If a hose splits under the two filters of a lab instrument, 300 mL of hot dilute phosphoric or hydrochloric acid has to be caught before it spreads over the aluminium base. The catcher lies loose on that base between two flanges 258 apart, with a front panel before it and a spacer 111 behind the panel; cables cross 22 above the base, and the pumps' drips fall as far as 104 behind the panel. A leak sensor, 40 × 16 and 10 high, is stuck inside. Production is 120 a year.

The space is wide and low, so this is a shallow pan that uses nearly all of the floor: 254 × 108 × 18 outside, 2 mm from each flange. The last drip sets the depth of 108: if a loose tray only 105 deep is pushed against the panel, the inside of its back wall is at 104, just where the drip falls. At 108, even pushed forward, the wall stands 3 beyond the drip, and 3 are left before the spacer. In its place the tray reaches 2 under a steel bridge, 30 above the base, so it is slid in from the front before the panel is fitted. It holds 252 × 106 × 17 = 454 mL inside. The 300 mL fill it 11.2 deep, so over 5 mm is left for wash water and for a machine that isn't level.

It is 316 sheet, 1 mm, laser cut and folded up on all four sides. The corner slits are welded shut and the tray is passivated. Hot hydrochloric acid attacks 316 all the same, even when dilute, by some millimetres a year. In a day that is hundredths of a millimetre, so the tray holds a spill, but it has to be emptied and rinsed the same day and looked over for pits. A drawn or moulded pan would need a tool for 120 pieces. There is no hole anywhere: the tray lies by its own weight and the sensor is glued, so nothing needs a seal.

CAD program (CadQuery, mm):

```python
"""Pump tray. x runs to the right, y backwards from the front panel, z up; the origin is the middle of the tray's underside."""

import cadquery as cq

THIN = 1  # stainless liners
BEND = 1.5  # inside radius on the brake
RELIEF = 2  # slot beside a flange
SEAM = 0.5  # slit between two walls at a corner
PUMP_TRAY_X, PUMP_TRAY_Y, PUMP_TRAY_RIM = (22, 276), (3, 111), 18  # its sides and ends from the instrument's front left corner, and its height


def strip(plane, width, length, depth, t):
    """A sheet bent up at both sides, with its floor on z = 0; the plane's normal runs along the bends."""
    edge = BEND + t
    return (
        cq.Workplane(plane)
        .workplane(offset=-length / 2)
        .moveTo(-width / 2, depth)
        .vLineTo(edge)
        .tangentArcPoint((edge, -edge))
        .hLineTo(width / 2 - edge)
        .tangentArcPoint((edge, edge))
        .vLineTo(depth)
        .hLineTo(width / 2 - t)
        .vLineTo(edge)
        .tangentArcPoint((-BEND, -BEND))
        .hLineTo(edge - width / 2)
        .tangentArcPoint((-BEND, BEND))
        .vLineTo(depth)
        .close()
        .extrude(length)
    )


def pan(w, h, depth, t):
    """An open box of sheet with its floor on z = 0, drawn as folded: the slits and notches at its corners are welded shut afterwards."""
    edge = BEND + t
    walls = cq.Workplane("XY", origin=(0, 0, edge + RELIEF))
    height = depth - edge - RELIEF
    long_walls = walls.rarray(1, h - t, 1, 2).rect(w, t).extrude(height)
    end_walls = walls.rarray(w - t, 1, 2, 1).rect(t, h - 2 * (t + SEAM)).extrude(height)
    return (
        strip("XZ", w, h - 2 * edge, depth, t)
        .union(strip("YZ", h, w - 2 * edge, depth, t))
        .union(long_walls)
        .union(end_walls)
    )


(left, right), (start, end) = PUMP_TRAY_X, PUMP_TRAY_Y

result = pan(right - left, end - start, PUMP_TRAY_RIM, THIN)
```
